This piece carries all others of a 2U rack front cover, 86 mm high. x counts from the middle of the face sheet, 7.5 right of the cover's, z forward from the chassis ears; mm.

- Face sheet, 0.61 thick: outside, before rounding, at z 36.3 (x 0), 32.3 (±172), 41 (±190), 24.5 (±204), 16.5 (±215). Eight rows of twelve kite vents, 21.5 × 10, pitch 29.2 × 7.7. Tapes 5 × 0.4 at y ±36.5.
- Steel mesh: front at z 26, held at x ±57, ±171, y ±34.5.
- Arm, 41 wide: seats (−184, ±12, 30), (−111.2, 11.6, 32.5), (−64, −11.6, 32.5). Fingers reach under its root at x −194.
- Caps seat at z 15.5, clips at z 13; screws at (−240, ±27.5), (−220, ±26.5), (220, ±9.5), (225, ±24). Clips mustn't turn. For earth, a 7 mm wide tab of the sheet lies at z 15.5 at the screw (220, 9.5), and a tail of the mesh, 7 × 0.38, lies there with its back at z 13.
- Drive bay: z 10, with a 6 mm hole at x −219.5 and a slot at 204.5. Foam pads, 5 × 7 × 4, sit on this piece at z 13 and press on the bay at x −219.5 and 204.5, y ±19.

A hand presses with 100 N. V-0; straight-opening mould; 20,000 a year.

Nearly everything here faces forward or back, so one injection moulding in PC-ABS V0, pulled along the depth, can form it all. The deck is 2 mm thick under the tapes and about 2.3 mm between them, where it rises to back the sheet. Ribs about 1.4 mm thick and 2.5 mm deep run under the webs between the vents, so a hand doesn't dent the face. The vents are slightly larger than the sheet's and widen toward the rear with 1° of draft.

Eight 3 mm posts pass through the mesh and are staked to 5.5 mm heads. Ledges 2.5 mm thick carry caps and clips; three 1.8 mm pegs keep each clip from turning. Two hollow pins, 5 mm at the tip, taper so that they find the bay's hole and slot. The finger pocket goes down to z 17, and its 1 mm rim rises flush with the sheet to cover the cut edge.

The part in build123d (millimetres):

```python
"""Frame."""

from functools import cache
from math import copysign, cos, floor, radians, sin, tan
from build123d import *

WIDTH, HEIGHT = 482, 86  # within a rack 19 2U panel, 482.6 x 88.1
WALL = 2
SIDE_DRAFT = 3  # grained outer walls
DRAFT = 1
RIB_DRAFT = 0.5
RIB = 1.2
PLAY = 0.15  # a side, between mouldings
SHEET_PLAY = 0.5  # round the pressed skin
CHASSIS_W = 436
BODY_X = 7.5  # middle of frame, skin and mesh; their sizes and the arm's count from here
CROWN_Z = 36.3
DIP, RIDGE, KNEE, END = (172, 32.3), (190, 41), (204, 24.5), (215, 16.5)
DIP_R, RIDGE_R, KNEE_R = 45, 6, 25
BODY_HALF = END[0]
SKIN_T, SKIN_EDGE, SKIN_R = 0.61, 3, 1.3  # brushed sheet; its long edges are drawn down over the frame
SEAM = 0.5
TAPE_T, TAPE_W, TAPE_Y = 0.4, 5, 36.5  # foam tape under the borders takes up heat growth
TAPE_PROUD = 0.05  # the tapes lie in rebates; between them the deck backs the skin
VENTS = dict(length=21.5, width=10, nose=6, pair=32, pitch=29.2, row=7.7, columns=12, rows=8)
VENT_EYE, VENT_EYE_R = 7, 4.5  # the widest circle in a vent: its middle from the blunt end, and its radius
VENT_R = 0.4  # corners of the punches
SIDE_WALL, REBATE = 2.2, 1
VENT_BACK = 0.5  # the frame's vents stand back from the edges of the skin's, and widen toward the rear
WEB_RIB_W, WEB_RIB_H, WEB_RIB_BACK = 1.4, 2.5, 1.3  # ribs under the webs keep a hand from denting the skin
WEB_RIB_R = 1.5  # the ribs round one vent run into those of the next, so that each crossing is solid
RIM_Z, FOOT_Z, FOOT_X, FOOT_RAMP = 14.5, 11, 183, 3
POCKET_X, POCKET_W, POCKET_R = (-206.5, -193.5), (68, 51), 2.5
POCKET_Z, POCKET_FLOOR_R = 17, 1.5
GUARD_W, GUARD_PLAY, GUARD_R = 1, 0.3, 0.4  # the pocket's rim rises through the skin, flush with its face, and covers its cut edge
LIP_X = -189  # the pocket runs on under the nose of the arm
SHELF_X, SHELF_Z, CUP_Z = -179, 30, 32.5  # seats of the arm's bosses
CUP_FOOT_D = 13.2  # the underside of each cup joins the ribs beside it fully
LEDGE_Z, LEDGE_T, LEDGE_W, LEDGE_L, LEDGE_LAP = 13, 2.5, 77, 10.5, 0.5  # ledges and ears under the caps
EAR_GAP, EAR_END = 43, 237.8
PEG_D, PEG_H, PEG_BACK = 1.8, 1.5, 4.3  # a peg behind each screw keeps its clip from turning
NECK_PEG_BACK, NECK_PEG_PLAY = 3.2, 0.1  # two more stand in the reliefs of its neck and centre its leaves on the stud
MESH_T = 0.38
MESH_Z = 26
POST_D, POST_TIP, POST_Y, POST_PITCH, POST_COUNT = 3, 2.9, 34.5, 114, 4
HEAD_D, HEAD_H = 5.5, 1.3
TAB_W = 7
TAB_R = 1.5
TAIL_BED_R = 3
ARM_W = 41
ARM_ROOT_BOSSES = [(-184, -12), (-184, 12)]
ARM_VENTS = [(2, 2), (5, 8)]  # (row, place) of the two vents that its other bosses pass through
BOSS_D = 5.8
CLEAR_D = 3.4
SOCKET_H = 0.5  # the bosses of the plain screws stand in sockets of the ledges and place the caps
PLAIN_SCREWS = [(x, side * y) for x, y in ((-212.5, 26.5), (232.5, 24)) for side in (-1, 1)]  # hold a cap, but no clip
LEG_Y = 30.5  # the caps' legs and notches clear M6 pan heads in the middle holes of each U of rack 19, 465.1 by 44.45 apart; the right ledge lies between the legs
LEFT_CLIP_X, LEFT_CLIP_Y, RIGHT_CLIP_X, RIGHT_CLIP_Y = -232.5, 33.5, 233.5, 9.5
CLIP_T, CLIP_W, CLIP_R, CLIP_BASE = 0.3, 4, 1.2, 9.4
CLIP_LEAF = [(7, 5.1), (45, 4.2), (-20, 4.2)]  # lean and length of the leg, of the shoulder that draws the ball home, and of the mouth
CLIP_TAB_W, CLIP_REACH, CLIP_RELIEF, CLIP_CORNER_R = 6.5, 6, 1.8, 1.2
GUIDE_X, GUIDE_TIP, GUIDE_Z, GUIDE_TAPER, GUIDE_CORE = CHASSIS_W / 2 - 6, 5, 1.5, 3, 2.2
PAD_L = 5
PAD_W = 7
PAD_Y = 19
PADS = [(end * GUIDE_X, side * PAD_Y) for end in (-1, 1) for side in (-1, 1)]
RIGHT = WIDTH / 2
LEDGE_TOP = LEDGE_Z + LEDGE_T
DECK = SKIN_T + TAPE_T
DECK_LAND, LAND_W = SKIN_T + TAPE_PROUD, 2 * TAPE_Y - TAPE_W - 2 * PLAY
CLIPS = [(LEFT_CLIP_X, -LEFT_CLIP_Y, 180), (LEFT_CLIP_X, LEFT_CLIP_Y, 0), (RIGHT_CLIP_X, -RIGHT_CLIP_Y, -90), (RIGHT_CLIP_X, RIGHT_CLIP_Y, -90)]
CLIP_SCREWS = [(x + CLIP_REACH * sin(radians(turn)), y - CLIP_REACH * cos(radians(turn))) for x, y, turn in CLIPS]
CAP_SCREWS = CLIP_SCREWS + PLAIN_SCREWS
EARTH_SCREW = CLIP_SCREWS[-1]
EARTH_X, EARTH_Y = EARTH_SCREW[0] - BODY_X, EARTH_SCREW[1]
TAB_END = EARTH_X + TAB_W / 2
GUIDES = [(end * GUIDE_X - BODY_X, 0) for end in (-1, 1)]
POSTS = [((k - (POST_COUNT - 1) / 2) * POST_PITCH, y) for k in range(POST_COUNT) for y in (-POST_Y, POST_Y)]
FROM_LEFT = (Align.MIN, Align.CENTER)
UPWARD = (Align.CENTER, Align.CENTER, Align.MIN)
DOWNWARD = (Align.CENTER, Align.CENTER, Align.MAX)


def slope(degrees):
    return tan(radians(degrees))


def kites(length, width, nose, pair, pitch, row, columns, rows):
    """Corners of each kite by (row, place), from its blunt end. The rows point right and left in turn."""
    start = -(pair + (columns - 1) * pitch) / 2
    shape = [(0, 0), (nose, -width / 2), (length, 0), (nose, width / 2)]
    return {(i, k): [((-1) ** i * (start + k * pitch + x), ((rows - 1) / 2 - i) * row + (-1) ** i * y) for x, y in shape]
            for i in range(rows) for k in range(columns)}


VENT_CORNERS = kites(**VENTS)
VENT_EYES = {(i, k): (corners[0][0] + (-1) ** i * VENT_EYE, corners[0][1]) for (i, k), corners in VENT_CORNERS.items()}
ARM_TIP_BOSSES = [VENT_EYES[place] for place in ARM_VENTS]


def outline(corners):
    """A flat shape through corners (x, y, radius)."""
    with BuildSketch() as shape:
        Polygon(*[p[:2] for p in corners], align=None)
        for x, y, radius in corners:
            if radius:
                fillet(shape.vertices().sort_by_distance((x, y, 0))[0], radius)
    return shape.face()


def rounded(corners, radius):
    with BuildSketch() as shape:
        Polygon(*corners, align=None)
        fillet(shape.vertices(), radius)
    return shape.face()


def block(x0, x1, width, z0, z1, draft, y=0, r=0):
    """A block of these sizes at z0 that narrows toward z1."""
    with BuildPart() as part:
        with BuildSketch(Plane.XY.offset(z0)), Locations((x0, y)):
            RectangleRounded(x1 - x0, width, r, align=FROM_LEFT) if r else Rectangle(x1 - x0, width, align=FROM_LEFT)
        extrude(amount=abs(z1 - z0), dir=(0, 0, 1 if z1 > z0 else -1), taper=draft)
    return part.part


def pin(at, d, z0, z1, draft):
    """A round pin of diameter d at z0 that widens toward z1."""
    with BuildPart() as part:
        with Locations(Plane((*at, z0), z_dir=(0, 0, z1 - z0))):
            Cone(d / 2, d / 2 + abs(z1 - z0) * slope(draft), abs(z1 - z0), align=UPWARD)
    return part.part


@cache
def face_section(depth):
    """All that lies this far or more under the line of the face, seen from the side. Past its ends the line runs level, on the ledges."""
    level = LEDGE_TOP + SKIN_T
    foot = (END[0] + (END[1] - level) * (END[0] - KNEE[0]) / (KNEE[1] - END[1]), level)
    with BuildSketch() as section:
        with BuildLine():
            ThreePointArc((-DIP[0], DIP[1]), (0, CROWN_Z), DIP)
            side = [DIP, RIDGE, KNEE, foot, (RIGHT, level), (RIGHT, -HEIGHT / 4)]
            Polyline(*side, *[(-x, z) for x, z in reversed(side)])
        make_face()
        for (x, _), radius in ((DIP, DIP_R), (RIDGE, RIDGE_R), (KNEE, KNEE_R), (foot, TAB_R)):
            fillet([v for v in section.vertices() if abs(abs(v.X) - x) < 0.01], radius)
        if depth:
            offset(amount=-depth, kind=Kind.INTERSECTION)
    return section.face()


@cache
def under_face(depth, half=BODY_HALF, width=2 * HEIGHT):
    with BuildPart() as part:
        extrude(Plane.XZ * face_section(depth), amount=width / 2, both=True)
        Box(2 * half, 2 * width, 2 * HEIGHT, mode=Mode.INTERSECT)
    return part.part


@cache
def hull(depth, inset, edge_r=0, half=BODY_HALF):
    """The body under the face, between the drafted side walls."""
    foot, top = HEIGHT / 2 - inset, HEIGHT / 2 - inset - HEIGHT * slope(SIDE_DRAFT)
    with BuildPart() as part:
        with BuildSketch(Plane.YZ):
            Polygon((-foot, 0), (foot, 0), (top, HEIGHT), (-top, HEIGHT), align=None)
        extrude(amount=half, both=True)
        add(under_face(depth, half + 1), mode=Mode.INTERSECT)
        if edge_r:
            fillet([e for e in part.edges() if e.center().Z > 1 and abs(e.center().X) < half - 0.1 and abs(e.center().Y) > 1], edge_r)
    return part.part


def pocket_corners(grow=0):
    (x0, x1), (w0, w1) = POCKET_X, POCKET_W
    return [(x0 - grow, -w0 / 2 - 2 * grow), (x1 + grow, -w1 / 2 - grow / 2), (x1 + grow, w1 / 2 + grow / 2), (x0 - grow, w0 / 2 + 2 * grow)]


def pocket(grow=0):
    top = RIDGE[1]
    with BuildPart() as hollow:
        extrude(Pos(0, 0, top) * rounded(pocket_corners(grow - GUARD_PLAY - GUARD_W), POCKET_R + grow), amount=top - POCKET_Z + grow, dir=(0, 0, -1), taper=DRAFT)
        fillet(hollow.edges().group_by(Axis.Z)[0], POCKET_FLOOR_R + grow / 2)
    return hollow.part


def frame_dents(grow=0):
    """Finger pocket, shelf, cups and the hollow seats of the right pads in the deck; grown by a wall, their undersides."""
    top, half = RIDGE[1], ARM_W / 2 + SHEET_PLAY + grow
    with BuildPart() as dents:
        add(pocket(grow))
        add(block(POCKET_X[1] - 3 * WALL, LIP_X + grow, 2 * half, top, POCKET_Z - grow, DRAFT))
        add(block(POCKET_X[1] - WALL, SHELF_X + grow, 2 * half, top, SHELF_Z - grow, DRAFT))
        for at in ARM_TIP_BOSSES:
            add(pin(at, BOSS_D + WALL + 2 * grow, CUP_Z - grow, top, SIDE_DRAFT))
        for x, y in PADS[2:]:
            add(block(x - BODY_X - PAD_L / 2 - grow, x - BODY_X + PAD_L / 2 + grow, PAD_W + 2 * grow, top, LEDGE_Z + WALL - grow, DRAFT, y, 1 + grow))
    return dents.part


def pocket_guard():
    with BuildPart() as guard:
        extrude(Pos(0, 0, POCKET_Z) * rounded(pocket_corners(-GUARD_PLAY), POCKET_R), amount=RIDGE[1] - POCKET_Z, dir=(0, 0, 1), taper=RIB_DRAFT)
        add(under_face(0), mode=Mode.INTERSECT)
        add(pocket(), mode=Mode.SUBTRACT)
        fillet([e for e in guard.edges(Select.LAST) if min(v.Z for v in e.vertices()) > POCKET_Z + WALL], GUARD_R)
    return guard.part


def frame_room():
    return hull(DECK + WALL, SIDE_WALL, WALL, BODY_HALF + 1)


def vent_prisms(by, radius, z0, z1, places=VENT_EYES):
    """The vents with each edge moved outward at z0 and both ends rounded, narrowing toward z1."""
    (ex, ey), factor = VENT_EYES[0, 0], 1 + by / VENT_EYE_R
    shape = Pos(0, 0, z0) * outline([((x - ex) * factor, (y - ey) * factor, radius * (y == ey)) for x, y in VENT_CORNERS[0, 0]])
    prism = extrude(shape, amount=abs(z1 - z0), dir=(0, 0, 1 if z1 > z0 else -1), taper=DRAFT, mode=Mode.PRIVATE)
    return [Location(VENT_EYES[place], 180 * place[0]) * prism for place in places]


def web_ribs():
    with BuildPart() as layer:
        add(under_face(DECK + WALL / 2, width=HEIGHT))
        add(under_face(DECK + WALL + WEB_RIB_H), mode=Mode.SUBTRACT)
    with BuildPart() as ribs:
        add(vent_prisms(WEB_RIB_BACK + WEB_RIB_W, WEB_RIB_R, CROWN_Z, MESH_Z))
        add(layer.part, mode=Mode.INTERSECT)
        add(vent_prisms(WEB_RIB_BACK, WALL / 2, MESH_Z, CROWN_Z), mode=Mode.SUBTRACT)
    return ribs.part


def guide_pins():
    with BuildPart() as pins:
        add([pin(at, GUIDE_TIP, GUIDE_Z, CROWN_Z, GUIDE_TAPER) for at in GUIDES])
        fillet(pins.edges().group_by(Axis.Z)[0], GUIDE_TIP / 3)
        add(under_face(DECK + WALL / 2, RIGHT), mode=Mode.INTERSECT)
    return pins.part


def guide_cores():
    return [pin(at, GUIDE_CORE, GUIDE_Z + WALL, CROWN_Z, GUIDE_TAPER / 2) for at in GUIDES]


def under_rim():
    """What lies below the rim of the frame, which steps down to a foot at each end."""
    side = [(FOOT_X - FOOT_RAMP, RIM_Z), (FOOT_X, FOOT_Z), (BODY_HALF, FOOT_Z), (BODY_HALF, LEDGE_Z), (WIDTH, LEDGE_Z), (WIDTH, -HEIGHT)]
    with BuildPart() as part:
        with BuildSketch(Plane.XZ):
            Polygon(*[(-x, z) for x, z in side], *reversed(side), align=None)
        extrude(amount=HEIGHT, both=True)
    return part.part


def clip_tab():
    """Corners and radii of the tab that is screwed down, from the flat between the roots of the leaves."""
    flat = CLIP_BASE / 2 - (CLIP_R + CLIP_T / 2) * slope((90 + CLIP_LEAF[0][0]) / 2)
    neck, near, far = floor(10 * (flat - CLIP_CORNER_R)) / 10, -CLIP_W / 2 - CLIP_RELIEF, -CLIP_REACH - PEG_BACK - PEG_D - PLAY
    side = [(flat, -CLIP_W / 2, 0), (neck, -CLIP_W / 2, CLIP_CORNER_R), (neck, near, 1), (CLIP_TAB_W / 2, near - 1, 1), (CLIP_TAB_W / 2, far, 2)]
    return side + [(-x, y, r) for x, y, r in reversed(side)]


def clip_pegs(x, y, turn):
    """Places on the frame of the three pegs of a clip: one through its tab, and one on each side of its neck."""
    beside = min(abs(corner[0]) for corner in clip_tab()) + NECK_PEG_PLAY + PEG_D / 2
    pegs = [Vector(at).rotate(Axis.Z, turn) for at in ((0, -CLIP_REACH - PEG_BACK), (-beside, -NECK_PEG_BACK), (beside, -NECK_PEG_BACK))]
    return [(x - BODY_X + peg.X, y + peg.Y) for peg in pegs]


staked = True

with BuildPart() as inside:
    add(frame_room())
    add(frame_dents(WALL), mode=Mode.SUBTRACT)
    add([pin(at, CUP_FOOT_D, CUP_Z - WALL, CROWN_Z, DRAFT) for at in ARM_TIP_BOSSES], mode=Mode.SUBTRACT)
    for x, y in POSTS:
        add(block(x - RIB / 2, x + RIB / 2, 2 * POST_D, MESH_Z, CROWN_Z, -RIB_DRAFT, y + copysign(POST_D, y)), mode=Mode.SUBTRACT)
        add(pin((x, y), POST_D, MESH_Z, CROWN_Z, RIB_DRAFT), mode=Mode.SUBTRACT)
with BuildPart() as frame:
    add(hull(DECK, REBATE, SKIN_R - SKIN_T))
    add(hull(SKIN_EDGE + SEAM, 0))
    add(under_face(DECK_LAND, width=LAND_W))
    add(pocket_guard())
    add(inside.part, mode=Mode.SUBTRACT)
    add(under_rim(), mode=Mode.SUBTRACT)
    # Ledges and ears that carry the caps and the clips
    root = BODY_HALF - LEDGE_LAP
    with BuildSketch(Plane.XY.offset(LEDGE_Z)):
        with Locations((-EAR_END - BODY_X, 0)):
            Rectangle(EAR_END + BODY_X - root, LEDGE_W, align=FROM_LEFT)
            Rectangle(EAR_END + BODY_X - BODY_HALF - LEDGE_L, EAR_GAP, align=FROM_LEFT, mode=Mode.SUBTRACT)
        with Locations((root, 0)):
            Rectangle(EAR_END - BODY_X - root, 2 * LEG_Y - WALL, align=FROM_LEFT)
    extrude(amount=LEDGE_T)
    add([pin((x - BODY_X, y), BOSS_D + PLAY, LEDGE_TOP - SOCKET_H, LEDGE_TOP, SIDE_DRAFT) for x, y in PLAIN_SCREWS], mode=Mode.SUBTRACT)
    add(block(BODY_HALF - 2 * WALL, TAB_END + SHEET_PLAY, TAB_W + 2 * SHEET_PLAY, LEDGE_Z, LEDGE_Z + MESH_T, SIDE_DRAFT, EARTH_Y, TAIL_BED_R), mode=Mode.SUBTRACT)
    with Locations(*[(*at, LEDGE_Z + MESH_T) for place in CLIPS for at in clip_pegs(*place)]):
        Cylinder(PEG_D / 2, PEG_H + MESH_T, align=DOWNWARD)
    add(guide_pins())
    add(guide_cores(), mode=Mode.SUBTRACT)
    with BuildSketch(), Locations(*ARM_ROOT_BOSSES, *ARM_TIP_BOSSES, *[(x - BODY_X, y) for x, y in CAP_SCREWS]):
        Circle(CLEAR_D / 2)
    extrude(amount=HEIGHT, mode=Mode.SUBTRACT)
    # Posts through the mesh, staked to heads
    with Locations(*[(x, y, MESH_Z) for x, y in POSTS]):
        Cylinder(POST_D / 2, MESH_T, align=DOWNWARD)
    with Locations(*[(x, y, MESH_Z - MESH_T) for x, y in POSTS]):
        if staked:
            Cylinder(HEAD_D / 2, HEAD_H, align=DOWNWARD)
        else:
            Cone(POST_TIP / 2, POST_D / 2, HEAD_H * (2 * HEAD_D / (POST_D + POST_TIP)) ** 2, align=DOWNWARD)
    # Grille
    add(web_ribs())
    add(frame_dents(), mode=Mode.SUBTRACT)
    add(vent_prisms(VENT_BACK, 2 * VENT_R, MESH_Z, CROWN_Z, [place for place in VENT_EYES if place not in ARM_VENTS]), mode=Mode.SUBTRACT)

result = frame.part
```
